Housing for a wheelchair's right-hand drive gears, greased for life; ten a year. Datum: wheel axis at the suspension plate's face. Coordinates: (rearward, up), and o outward.

- Plate: M8 screws at (-36, -20), (6, 42), (10, -44), (-40, 14).
- Output shaft (0, 0): 6003 bearing at o 3–13, 48 mm clutch collar sliding within 14.5–37.5, 84 mm gear at 38–54.
- Pinion shaft (56.4, -20.5): 6001 bearing at o 3–11, 70 mm worm wheel from 12.
- Worm, running rearward at up 22.7, o 20: needle bearing 14 × 12 mm at rearward 25–37, thrust bearing 32 × 15.9 mm from 86. Thrust 1.8 kN, both ways.
- Motor adapter: on the plane rearward 104, 32 mm spigot, M4 screws 17 mm above and below the worm, 14 mm either side.
- Clutch shaft: 16 mm, radial, 30° forward of upright, o 26; set-screw groove 33 mm and O-ring 46 mm from the wheel axis.
- Cover: closes the case at o 56 and carries the outer bearings of the output and pinion shafts; M4 screws at (-17, 46), (-49, -2), (-18, -54), (34, -58), (86, -50), (80, 44), 4 mm dowels at (42, 45), (14, -56).

Three shaft directions must stay true to each other, so one piece has seats for all three. Only the outer bearings of the output and pinion shafts sit in the cover, which two dowels hold in place. At ten a year I mill it from a 6061-T6 block, from four directions.

The block is 158 × 120 × 56 mm. Stepped round pockets follow the gears: 88 mm for the output gear, 73 mm for the worm wheel, 51 mm for the collar. The metal left under them carries the bearings. The ball bearings' seats are 0.01 mm over size with 0.6 mm lead-in chamfers, so shafts slide in with their bearings already fitted.

The worm's thrust bearing rests on the step from 32 to 28 mm: 1.8 kN on 188 mm² is 9.6 MPa. The needle bearing's seat is 13.98 mm, a press fit.

The floor is closed under both shafts, and the M8 holes from the plate's side are blind, so no grease leaks through them. The cover's face has six M4 threads and two dowel holes. A tapped hole takes a set screw that keeps the clutch shaft in. It opens into that shaft's bore on the greased side of the O-ring, so the screw goes in with thread locker, which seals it. The outside is powder coated, with seats and joint faces masked.

CAD program (CadQuery, mm):

```python
"""Right gear case. Drawn from the brief's datum with x rearward, y up and z outward, then mirrored: in the result x points forward."""

import math
import cadquery as cq

X = cq.Vector(1, 0, 0)
Z = cq.Vector(0, 0, 1)
PITCH = {2.5: 0.45, 3: 0.5, 4: 0.7, 5: 0.8, 6: 1, 8: 1.25, 10: 1.5, 12: 1.75}
TAP_DRILL = {3: 2.5, 4: 3.3, 5: 4.2, 6: 5, 8: 6.8, 10: 8.5}
SLIP, LEAD_IN = 0.01, 0.6  # the gearbox's outer rings slide into their seats (H7), each over a chamfer


class Bore:
    def __init__(self, at, along, d, depth, kind="drill"):  # kind: drill, seat, tap, blind ream, blind tap
        self.at, self.along, self.d, self.depth, self.kind = at, along, d, depth, kind


def polar(r, angle, centre=(0, 0)):
    return centre[0] + r * math.cos(math.radians(angle)), centre[1] + r * math.sin(math.radians(angle))


def corners(x, y):
    return [(x, y), (-x, y), (-x, -y), (x, -y)]


MODULE = 2
WORM_D = 22.4
WHEEL_TEETH = 32
PINION_TEETH = 20
GEAR_TEETH = 40
WHEEL_D = WHEEL_TEETH * MODULE
WORM_CENTRES = (WHEEL_D + WORM_D) / 2
CASE_T = 56
CASE_REAR = 104
CASE_FLOOR = 3
CASE_OUTLINE = [(-54, 54, 53), (-54, -66, 53), (CASE_REAR, -66, 45), (CASE_REAR, 54, 4)]
PINION_DROP = 20  # degrees below the axle
PINION_AT = polar(MODULE * (PINION_TEETH + GEAR_TEETH) / 2, -PINION_DROP)
WORM_Y = PINION_AT[1] + WORM_CENTRES
WORM_Z = 20
GEAR_POCKET, WHEEL_POCKET_AT, SHAFT_POCKET = (88, 36.5), (73, 11), (51, 13)  # diameter, floor
CASE_SEATS = [((0, 0), 35 + SLIP, 28, SHAFT_POCKET[1]), (PINION_AT, 28 + SLIP, 22, WHEEL_POCKET_AT[1])]  # 6003 and 6001: place, seat, relief, mouth
THRUST_SEAT = (32 + SLIP, 18)
WORM_CHAMBER = (28, 66)
NEEDLE_SEAT = (13.98, 13)
COVER_SCREWS = [(-17, 46), (-49, -2), (-18, -54), (34, -58), (86, -50), (80, 44)]
CASE_DOWELS = [(42, 45), (14, -56)]
CASE_SCREWS, ADAPTER_SCREWS = [(-36, -20), (6, 42), (10, -44), (-40, 14)], corners(14, 17)
CASE_FACE_HOLES = [Bore((x, y, CASE_T), -Z, 4, 10, "blind tap") for x, y in COVER_SCREWS] + [Bore((x, y, CASE_T), -Z, 4, 7, "blind ream") for x, y in CASE_DOWELS]
CASE_FOOT_HOLES = [Bore((x, y, 0), Z, 8, 15, "blind tap") for x, y in CASE_SCREWS]
CASE_REAR_HOLES = [Bore((CASE_REAR, WORM_Y + y, WORM_Z + z), -X, 4, 10, "blind tap") for z, y in ADAPTER_SCREWS]
CAM_Z = 26
CAM_ANGLE = 120
CAM_BORE = 16
CAM_GROOVES = [(33, 5.4), (46, 2.6)]
CAM_SEAT = Bore((*polar(54.4, CAM_ANGLE), CAM_Z), -cq.Vector(*polar(1, CAM_ANGLE), 0), CAM_BORE, 32, "seat")
CAM_KEEPER = Bore((*polar(CAM_GROOVES[0][0], CAM_ANGLE), 0), Z, 5, CAM_Z - CAM_BORE / 2 + 1, "tap")


def turned(outside):
    points = [(0, outside[0][1]), *outside, (0, outside[-1][1])]
    return cq.Workplane("XZ").polyline(points).close().revolve(360, (0, 0, 0), (0, 1, 0))


def drilled_depth(hole):
    """How deep the drill's full diameter goes for a blind tap or reamer."""
    return hole.depth + (3 * PITCH[hole.d] if hole.kind == "blind tap" else 1)


def drill_size(hole):
    return TAP_DRILL[hole.d] if "tap" in hole.kind else round(hole.d - 0.2, 1)


def drill(body, holes):
    """Cuts holes into the body."""
    for hole in holes:
        r = hole.d / 2
        if "blind" in hole.kind:
            core, deep = drill_size(hole) / 2, drilled_depth(hole)
            cutter = turned([(r, 0), (r, hole.depth), (core, hole.depth), (core, deep), (0.01, deep + core * math.tan(math.radians(20)))])
        elif hole.kind == "seat":
            cutter = turned([(r + LEAD_IN, 0), (r, LEAD_IN), (r, hole.depth)])
        else:
            cutter = turned([(r, 0), (r, hole.depth)])
        place = cq.Plane(origin=hole.at, normal=hole.along).location
        body = body.cut(cq.Workplane(obj=cutter.val().moved(place)))
    return body


case = cq.Workplane("XY").polyline([(x, y) for x, y, r in CASE_OUTLINE]).close().extrude(CASE_T)
for x, y, r in CASE_OUTLINE:
    case = case.edges(cq.selectors.NearestToPointSelector((x, y, CASE_T / 2))).fillet(r)

for at, (d, floor) in (((0, 0), GEAR_POCKET), ((0, 0), SHAFT_POCKET), (PINION_AT, WHEEL_POCKET_AT)):
    case = case.cut(cq.Workplane("XY", origin=(*at, floor)).circle(d / 2).extrude(CASE_T))

for at, seat, relief, mouth in CASE_SEATS:
    case = drill(case, [Bore((*at, mouth), -Z, seat, mouth - CASE_FLOOR, "seat"), Bore((*at, CASE_FLOOR), -Z, relief, 0.5)])

mouth = (CASE_REAR, WORM_Y, WORM_Z)
chamber_end = (CASE_REAR - WORM_CHAMBER[1], WORM_Y, WORM_Z)
case = drill(case, [Bore(mouth, -X, *THRUST_SEAT, "seat"), Bore(mouth, -X, *WORM_CHAMBER), Bore(chamber_end, -X, *NEEDLE_SEAT, "seat")])
case = drill(case, [*CASE_FACE_HOLES, *CASE_FOOT_HOLES, *CASE_REAR_HOLES, CAM_SEAT, CAM_KEEPER])

result = case.mirror("YZ")
```
